We sense a magnet in a steel rack at each end of a door's stroke. The housing holds the sensor board against the back of the rack's guide and keeps grit and knocks off it. The whole drive sits under a cover, which is a separate article.

The guide's back is a vertical steel face with a window 32 wide and 11 high, centred 10 above a horizontal steel shelf. The shelf has an M4 thread 15.5 behind the face and 4 mm to the left of the window's centre, seen from behind.

The board is 27.2 × 13 × 1.6 with two screw holes 21 apart. Its magnetic switch faces the rack, and the cable socket faces away and must stay reachable. Keep the board's front within 6 mm of the guide's back. Loads are only cable tugs. Each unit takes two, so 6,000 a year.

The wall between switch and magnet must not be magnetic, and 6,000 a year pays for a small mould, so this is PA6. The body is a tray, 31 × 17 and 10 deep with 1.5 mm walls, closed towards the rack and open at the back for the socket.

Two posts seat the board 5.5 mm from the guide's face, which leaves 4 mm for the switch in front of it. The posts are cored 1.7 for 2.2 mm tapping screws. A spigot 30.8 × 10 and 0.6 high sits in the window with 0.6 of play at each end, which finds the housing's place roughly; the M4 screw, with 0.25 of play all round in its hole, then sets it.

One foot, 12 wide, runs back along the shelf to a 4.5 hole for the M4 screw, flush with the tray's underside. The walls taper by 0.6 degrees so the tray leaves the mould; a slide forms the foot's sole and hole.

The part in CadQuery (millimetres):

```python
"""Sensor housing. Its face lies on the guide's back at z = 0; z points to the rear and y up, and the foot stands on the shelf at y = -8.5.

The window's centre is at x = 0, y = 1.5. WINDOW_Z and SENSOR_Z are heights above the underside of the shelf, which is ARM_T thick.
"""

import cadquery as cq

WINDOW_H = 11
WINDOW_Z = 18
ARM_T = 8
M4_CLEAR = 4.5
SENSOR_L, SENSOR_H, SENSOR_D, SENSOR_WALL = 31, 17, 10, 1.5
SENSOR_Z = ARM_T + SENSOR_H / 2
FOOT_W, FOOT_AT, FOOT_HOLE = 12, -4, 15.5
BOARD_HOLES = 21
BOARD_SEAT = 5.5


def rounded(length, height, radius):
    return cq.Sketch().rect(length, height).vertices().fillet(radius)


board_points = [(-BOARD_HOLES / 2, 0), (BOARD_HOLES / 2, 0)]

housing = cq.Workplane("XY").placeSketch(rounded(SENSOR_L, SENSOR_H, 1.5)).extrude(SENSOR_D, taper=0.6)
cavity = (
    cq.Workplane(cq.Plane(origin=(0, 0, SENSOR_D), xDir=(1, 0, 0), normal=(0, 0, -1)))
    .placeSketch(rounded(SENSOR_L - 2 * SENSOR_WALL, SENSOR_H - 2 * SENSOR_WALL, 0.8))
    .extrude(SENSOR_D - SENSOR_WALL, taper=0.6)
)
# spigot in the window
spigot = (
    cq.Workplane("XY", origin=(0, WINDOW_Z - SENSOR_Z, 0))
    .rect(SENSOR_L - 0.2, WINDOW_H - 1)
    .extrude(-0.6)
)
posts = (
    cq.Workplane("XY")
    .pushPoints(board_points)
    .eachpoint(lambda loc: cq.Solid.makeCone(2.3, 2.2, BOARD_SEAT).moved(loc))
)
pilots = (
    cq.Workplane("XY", origin=(0, 0, BOARD_SEAT))
    .pushPoints(board_points)
    .circle(0.85)
    .extrude(0.1 - BOARD_SEAT)
)
foot = (
    cq.Workplane("XZ", origin=(FOOT_AT, -SENSOR_H / 2, 0))
    .polyline([
        (-FOOT_W / 2, 0),
        (FOOT_W / 2, 0),
        (FOOT_W / 2 - 0.5, FOOT_HOLE + 5.5),
        (0.5 - FOOT_W / 2, FOOT_HOLE + 5.5),
    ])
    .close()
    .extrude(-SENSOR_WALL)
    .edges("|Y")
    .edges(">Z")
    .fillet(3)
    .pushPoints([(0, FOOT_HOLE)])
    .hole(M4_CLEAR)
)

result = housing.cut(cavity).union(spigot).union(posts).cut(pilots).union(foot)
```
